A prosthetic finger needs a skin over the outer half of its base segment, up to the crease of the middle joint. Datum: that joint's hinge; x to the tip, z to the palm, y across.

- Underneath is metal 15 mm wide, z = -13.8 to 4.2, corners R 6 at the back and R 2.5 at the palm. From x = -7.5 forward only a tongue, y = ±3.5, still reaches the palm side, and it ends at x = 4.6. Beside it the metal stops at z = 0.1, and from x = -5.9 at z = -4.7.
- It should reach back to about x = -19 and come off for service without tools.
- The fingertip's own cover begins at a plane through x = 6, z = 5.2 that leans to x = 10.8 at z = -14. The tip folds 90° toward the palm.
- The tip's two hinge cheeks, 2 mm thick at y = ±5 to ±7 and R 3.5, must move freely.
- On the +y side the tip also carries the tendon's steel ferrule, y = 3.15 to 5.65. It swings with the tip, and its end comes within 6.3 mm of the hinge.
- A loose 1.5 mm pin ends in the side at x = -7.8, z = -1.4; the skin must keep it in.
- The next finger stands 20 mm away.
- Sweat, rain, gripping. 600 a year.

It has to grip things, stand sweat and rain and come off by hand, so it is a silicone sleeve held by its own stretch. It does not seal the joint: water gets in at the slots and the crease, so the parts under it must stand that too. The inside is 14.5 mm wide on a 15 mm finger, about 3% of stretch, and no glue is needed. It is pressed round a core of the finger's section and pulled off the end.

The wall is 1.15 mm at the rear and thickens toward the joint, where the outside approaches 18 mm and still clears the next finger. The unbroken side wall covers the loose pin.

The front edge follows the crease plane, 0.3 mm short of it. On the palm side I cut the corner back to a radius of 6.7 mm about the hinge, so that the folding fingertip rolls round it instead of crushing it. Two slots from x = -3.5 forward let the cheeks through. Between them a pad, 8 x 6.1 mm and 1.85 mm thick, covers the joint where an object lies against it.

The slot on the +y side is wider, to let the ferrule through as well: it starts at y = 2.6, the other at 3.8. With 3.8 on both sides, the ferrule's end would cut up to 0.4 mm into the front of the strip between the slots as the tip folds, from y = 3.15 to 3.8. The tip can also shift 0.3 mm along its pin, and the ferrule 0.1 mm in its channel, which brings the ferrule to y = 2.75. The wider slot takes 0.9 mm off the pad and leaves as much of the tongue's edge bare beside it.

The part in build123d (millimetres):

```python
"""Finger sleeve."""

from build123d import *

Y = Vector(0, 1, 0)
CUT = Mode.SUBTRACT
DIGIT_W = 15
PALM_Z, BACK_Z = 5.4, -12.6
PALM_R, BACK_R = 2.5, 6
HINGE_Z = 1.2
TONGUE_Y = 3.5
CHEEK_OUT = 7
CHEEK_R = 3.5
FERRULE_SLOT_Y = 2.6  # the ferrule's flank, at 3.15, can shift by 0.4
SKIN_T = 0.9
STRETCH = 0.25  # a side, where silicone grips
SLEEVE_FROM = -19
CREASE = Plane((6, 0, 5.2), x_dir=Y, z_dir=(1, 0, 0.25))


def block(x0, x1, y0, y1, z0, z1, mode=Mode.ADD):
    with Locations(((x0 + x1) / 2, (y0 + y1) / 2, (z0 + z1) / 2)):
        Box(abs(x1 - x0), abs(y1 - y0), abs(z1 - z0), mode=mode)


def across(x):
    return Plane.YZ.offset(x)


def side(y=0):
    return Plane.XZ.offset(-y)


def outline(corners):
    """A face from corners (u, v) or (u, v, radius)."""
    face = Face(Wire.make_polygon([c[:2] for c in corners]))
    for u, v, radius in (c for c in corners if len(c) > 2):
        face = face.fillet_2d(radius, [face.vertices().sort_by_distance((u, v, 0))[0]])
    return face if face.normal_at().Z > 0 else -face


def digit_section(more=0, step=0):
    half, top, bottom = DIGIT_W / 2 + more, PALM_Z + more, BACK_Z + step - more
    return outline([(-half, bottom, BACK_R + more), (half, bottom, BACK_R + more), (half, top, PALM_R + more), (-half, top, PALM_R + more)])


lowered = Pos(Z=-HINGE_Z)
with BuildPart() as part:
    loft([lowered * across(x).location * digit_section(SKIN_T + more) for x, more in ((SLEEVE_FROM, 0), (-6, -0.05), (3, 0.15), (12, 0.7))])
    with BuildSketch(Plane.XY.offset(PALM_Z - HINGE_Z)):  # pad over the joint
        with Locations((-0.8, 0)):
            RectangleRounded(8, 2 * TONGUE_Y, 1)
    extrude(amount=SKIN_T + 0.7)
    extrude(lowered * across(SLEEVE_FROM).location * digit_section(-STRETCH), 32, mode=CUT)
    split(bisect_by=CREASE.offset(-0.3), keep=Keep.BOTTOM)
    with BuildSketch(side()):  # the fingertip rolls round this corner
        add(outline([(1, 1.8), (12, 1.8), (12, 9), (1, 9)]))
        Circle(CREASE.origin.dot(CREASE.z_dir) - 0.35, mode=CUT)
    extrude(amount=DIGIT_W, both=True, mode=CUT)
    for y0, y1 in ((FERRULE_SLOT_Y, CHEEK_OUT + 0.3), (-TONGUE_Y - 0.3, -CHEEK_OUT - 0.3)):  # for cheek and ferrule, and for a cheek alone
        block(-CHEEK_R, 12, y0, y1, 0, 8, CUT)

result = part.part
```
